An infrared edge sensor hangs behind the sloping front panel of a sumo robot, and this piece spaces it 3 mm off the panel, stops it turning on its single 4-40 screw and keeps stray light from its two eyes. Seen from the front and measured from that screw, the sensor board is 20 mm wide and 1.6 mm thick, ends 6.5 mm below with its corners cut 4 mm, has its eyes 3.2 mm to either side and 4.3 mm below, each in a 5 x 3.8 x 2 mm envelope that starts at the board's lower edge, and looking down, and has other parts from 3.5 mm up, between 4.5 mm left and 9 mm right. The 3 mm panel has an upright slot 4 x 11 mm centred 6.5 mm left and 13 mm up, through which a trimmer 15 mm up must stay in reach; it sees knocks but no steady load, and we need 600 a year.

Small hoods, cheeks and a peg in one piece, 600 times a year, suit sintered PA12, which needs no mould and takes knocks. The powder must be black right through with carbon black: white PA12 lets infrared through walls as thin as these hoods and their rib, and a black dye on its surface may not stop it.

A 3 mm body spaces the board off the panel. Cheeks 1.4 mm thick run down both edges of the board with 0.3 mm of play, so the board cannot turn in the holder. A 3.6 mm peg stands in the lower end of the panel's slot, so the holder cannot turn on the panel. The peg is 2.5 mm long and stays below the panel's front face.

Two pockets open downward over the eyes. The 1.4 mm rib between them keeps the sender's light from reaching the receiver directly.

The body is cut away over the board's other parts and stops 11.5 mm above the screw, so the trimmer at 15 mm stays free.

The part in build123d (millimetres):

```python
"""Sensor holder. Between the scoop and an edge sensor, whose board lies under z = 0. Its cheeks take the board's edges and its peg stands in the scoop's slot,
so the sensor cannot turn on its screw; two hoods guard the eyes and part them."""

from build123d import *

BASE = (Align.CENTER, Align.CENTER, Align.MIN)
SCREW_HOLE = 3.2
TRIM_SLOT_ASIDE, TRIM_SLOT_UP, TRIM_SLOT_L, TRIM_SLOT_W = -6.5, 13, 11, 4  # from each sensor's screw to the slot over its trimmer
PCB = 1.6
SENSOR_W = 20
SENSOR_BELOW = 6.5
SENSOR_ABOVE = 29
SENSOR_CORNER = 4
EYE_X = 3.2
HOLDER_T, HOLDER_CHEEK, HOLDER_PLAY, HOLDER_SEAT_UP, HOLDER_UP = 3, 1.4, 0.3, 3.5, 11.5
EYE_HOOD, PEG_D, PEG_L = (5, 3.8, 2), TRIM_SLOT_W - 0.4, 2.5
PEG_AT = (TRIM_SLOT_ASIDE, TRIM_SLOT_UP - (TRIM_SLOT_L - TRIM_SLOT_W) / 2 + 0.2)

inner, outer = SENSOR_W / 2 + HOLDER_PLAY, SENSOR_W / 2 + HOLDER_PLAY + HOLDER_CHEEK
with BuildPart() as holder:
    with BuildSketch(Plane.XY.offset(-PCB)) as outline:
        with Locations((0, -SENSOR_BELOW)):
            Rectangle(2 * outer, SENSOR_BELOW + HOLDER_UP, align=(Align.CENTER, Align.MIN))
        chamfer(outline.vertices().group_by(Axis.Y)[0], SENSOR_CORNER)
        with Locations((PEG_AT[0] + TRIM_SLOT_W / 2, HOLDER_SEAT_UP)):  # the opening over the board's parts
            Rectangle(SENSOR_W / 2 - 1 - PEG_AT[0] - TRIM_SLOT_W / 2, HOLDER_UP, align=Align.MIN, mode=Mode.SUBTRACT)
        Circle(SCREW_HOLE / 2, mode=Mode.SUBTRACT)
    extrude(amount=PCB + HOLDER_T)
    with Locations((0, 0, -PCB)):
        Box(2 * inner, 2 * SENSOR_ABOVE, PCB, align=BASE, mode=Mode.SUBTRACT)
    with Locations((0, -SENSOR_BELOW)), GridLocations(2 * EYE_X, 0, 2, 1):
        Box(*EYE_HOOD, align=(Align.CENTER, Align.MIN, Align.MIN), mode=Mode.SUBTRACT)
    with Locations((*PEG_AT, HOLDER_T)):
        Cylinder(PEG_D / 2, PEG_L, align=BASE)
    chamfer(holder.edges().group_by(Axis.Z)[-1], 0.5)

result = holder.part
```
